To lock a rotary table, this small lever presses a lip of the faceplate straight down when a nut lifts its other end. Positions are from the table's axis and down from its face. The lip's upper side is 68 mm down, between a neck of 175 mm radius and its edge at 182 mm. The lever lies in a 22 mm bore of the housing, 55 mm to one side of the axis and parallel to a radius; the bore's centre line passes 188 mm out at 70.5 mm down and falls outwards by 8°. An upright M10 screw stands 225 mm out on the same line, and its 25.8 mm nut rises 0.44 mm to lift at 79 mm down. The nut's two cheeks, 21 mm apart, straddle the lever, which keeps the nut from turning. The nut pulls up to 5 kN. The lip must not be pushed sideways, and must be free on release. Forty a year.

The lever has to rock in a plain round bore, so it carries its own pivot: a crown of 21.97 mm on a 20.4 mm bar. The rest of the bar then has 0.8 mm of room all round, ample for a swing of 0.6°.

The nut works 37 mm from the crown and the toe about 18 mm, so 5 kN becomes some 10 kN on the lip. The crown bends under 185 Nm, which makes only some 180 MPa. The fork's two thin tines see some 300 MPa at their root, 7 mm from the screw's line, and these call for 42CrMo4.

As the bar slopes by 8°, flats are milled on toe and tail that lie level when clamped. The toe's flat therefore presses straight down. The bore's slope, though, leans the crown's 15 kN by 8° and drives the lever inwards with some 2.1 kN, which only friction holds. At a coefficient of 0.1, as for greased steel on iron, the crown takes 1.5 kN of this and up to 0.6 kN can reach the lip, so the lip is not quite free of a sideways push. The table should not shift, as the 10 kN that press it on its seat hold it with about 1 kN. Below 0.07 the toe would slide against the neck. To spare the lip this push, the lever must lose its crown and rock on a level pin across the bore, which can bear the 15 kN straight down. A hardened 10 mm pin, put in through the housing's flank after the faceplate, sees some 95 MPa in shear, and the 20.4 mm bar, bored for it, some 280 MPa in bending. The toe's end is cut at 18°, square to the radius through the lip, and stays 0.3 mm off the neck. The tail has a 12 mm fork that passes the M10 screw and keeps the lever from rolling. The bar is turned from both ends up to the crown.

The part in build123d (millimetres):

```python
"""Rocker. Its origin is the middle of the crown; z runs along the bar to the tail, and x points down, square to the bar.

ROCKER_AT sets it in the housing, where x runs outwards from the table's axis and z upwards from the table's face.
"""

from collections import namedtuple
from build123d import *

Turned = namedtuple("Turned", "outside inside grooves", defaults=((), ()))  # (radius, z) outlines; grooves as (root diameter, z, width)
UP = (Align.CENTER, Align.CENTER, Align.MIN)


def steps(z, *rungs, edge=0.5):
    """Outline of a stepped shaft from (diameter, end) rungs, with its edges broken; of a bore, if edge is negative."""
    points, sizes = [], [None, *(d for d, _ in rungs), None]
    for before, (d, end), after in zip(sizes, rungs, sizes[2:]):
        first, last = (edge * bool(d and (other is None or (d - other) / edge > 2)) for other in (before, after))
        points += [(d / 2 - first, z), (d / 2, z + abs(first)), (d / 2, end - abs(last)), (d / 2 - last, end)]
        z = end
    return list(dict.fromkeys(points))


SLIP = 0.03
PIVOT_W = 132
BACK = 250
BOTTOM = -PIVOT_W
NECK_R, LIP_R, LIP_W = 175, 182, -68  # the lip that the clamp bears on
CLAMP_Y = -55
FULCRUM = (188, CLAMP_Y, -70.5)
ROCKER_BORE = 22
ROCKER_SLOPE = 8
TOE_ANGLE, TAIL_START, TAIL_END, TAIL_W, FORK_W, FLOAT = -18, 204, 230, -79, 12, 0.3
ROCKER_AT = Pos(FULCRUM) * Rot(0, 90 + ROCKER_SLOPE, 0)  # in the housing, as clamped


def block(x, y, z, mode=Mode.ADD):
    with Locations((x[0], y[0], z[0])):
        return Box(x[1] - x[0], y[1] - y[0], z[1] - z[0], align=Align.MIN, mode=mode)


def spin(points, mode=Mode.ADD):
    with BuildSketch(Plane.XZ) as section:
        with BuildLine():
            Polyline(*points, close=True)
        make_face()
    revolve(section.sketch, Axis.Z, mode=mode)


def turn(shape):
    (_, z0), (_, z1) = shape.outside[0], shape.outside[-1]
    spin([(0, z0), *shape.outside, (0, z1)])
    if shape.inside:
        spin([(0, shape.inside[0][1]), *shape.inside, (0, shape.inside[-1][1])], Mode.SUBTRACT)
    for d, z, width in shape.grooves:
        spin([(d / 2, z), (d, z), (d, z + width), (d / 2, z + width)], Mode.SUBTRACT)


ROCKER_D, CROWN_L, FORK_Z = 20.4, 25, 30.5  # it floats between the faceplate's neck and the screw
ROCKER = Turned(steps(-27, (ROCKER_D, TAIL_END - FULCRUM[0])))
CROWN = [(ROCKER_D / 2, -CROWN_L / 2), ((ROCKER_BORE - SLIP) / 2, 0), (ROCKER_D / 2, CROWN_L / 2)]
TOE_STEP, TOE_TIP = LIP_R + 2 * FLOAT, Plane(ROCKER_AT.inverse() * Rot(0, 0, TOE_ANGLE) * Pos(NECK_R + FLOAT, 0, LIP_W) * Rot(0, -90, 0))

with BuildPart() as rocker:
    turn(ROCKER)
    with BuildSketch(Plane.XZ):
        with BuildLine():
            ThreePointArc(*CROWN)
            Line(CROWN[0], CROWN[2])
        make_face()
    revolve(axis=Axis.Z)
    split(bisect_by=TOE_TIP, keep=Keep.BOTTOM)
    with Locations(ROCKER_AT.inverse() * Rot(0, 0, TOE_ANGLE)):
        block((0, TOE_STEP), (-ROCKER_D, ROCKER_D), (BOTTOM, LIP_W), Mode.SUBTRACT)
    with Locations(ROCKER_AT.inverse() * Pos(0, CLAMP_Y)):
        block((TAIL_START, BACK), (-ROCKER_D, ROCKER_D), (BOTTOM, TAIL_W), Mode.SUBTRACT)
    with Locations((0, 0, FORK_Z)):
        Box(2 * ROCKER_D, FORK_W, ROCKER_D, align=UP, mode=Mode.SUBTRACT)

result = rocker.part
```
